Two leaning legs hold up the head of a scanner mast on a field rover. Each starts on a short upright of 35 x 35 x 2 mm aluminium tube, whose top end is cut to suit the leg.

With the centre of that joint as datum, the leg rises to the underside of a level aluminium plate 710 mm higher and 331 mm nearer the middle. It stays in one upright plane across the rover.

Allow 10 kg for the head with its scanner, and a jolt of 1 g fore and aft, with the two legs taking all of it. The mast should be light, because it is cranked up and down by hand. Sun, rain and dust are normal. We'll need 10 legs a year.

710 mm up and 331 mm across make a lean of 25° and a length of 783 mm. I keep the upright's section, 35 x 35 x 2 mm in 6063-T6, so that the two tubes meet edge to edge.

In the jolt each leg takes 49 N at the top, or 38 Nm at the joint. The tube's section modulus is 2,750 mm³, so that is 14 MPa. Welded 6063 bears it with a wide margin.

The saw cuts do the rest. The lower end is cut at 12.5°, half the lean. The upright has the same cut, so both faces have the same outline and the weld runs round a matched seam. The upper end is cut at 25°, which lays it flat against the plate.

There are no holes and no bends. A bent tube would save the seam, but thin square tube buckles at a tight bend. Powder coat goes on after welding.

The part in FreeCAD (millimetres):

```python
"""Mast leg, drawn upright: the origin is the centre of the lower joint, and z runs along the tube.

In place it leans 25 degrees toward -x, the middle of the rover, which brings the upper cut level."""

import math

import FreeCAD as App
import Part
from FreeCAD import Vector

LEG_W, LEG_H, LEG_WALL = 35, 35, 2
KNEE_Z = 820  # where the legs start to lean
LEG_LEAN = 25  # degrees
HEAD_Z = 1530
LEG_L = (HEAD_Z - KNEE_Z) / math.cos(math.radians(LEG_LEAN))


def tube(w, h, wall, start, end):
    """A length of box section along z."""
    length = end - start
    outer = Part.makeBox(w, h, length, Vector(-w / 2, -h / 2, start))
    inner = Part.makeBox(w - 2 * wall, h - 2 * wall, length, Vector(-w / 2 + wall, -h / 2 + wall, start))
    return outer.cut(inner)


def mitre(shape, z, angle, keep):
    """Cuts an upright tube at z, rising toward +x by the angle."""
    size = 2 * LEG_W
    bottom = -size if keep == "top" else 0
    waste = Part.makeBox(size, size, size, Vector(-size / 2, -size / 2, bottom))
    waste.Placement = App.Placement(Vector(0, 0, z), App.Rotation(Vector(0, 1, 0), -angle)) * waste.Placement
    return shape.cut(waste)


leg = tube(LEG_W, LEG_H, LEG_WALL, -LEG_W, LEG_L + LEG_W)
leg = mitre(leg, 0, -LEG_LEAN / 2, "top")
leg = mitre(leg, LEG_L, -LEG_LEAN, "bottom")

result = leg
Part.show(result)
```
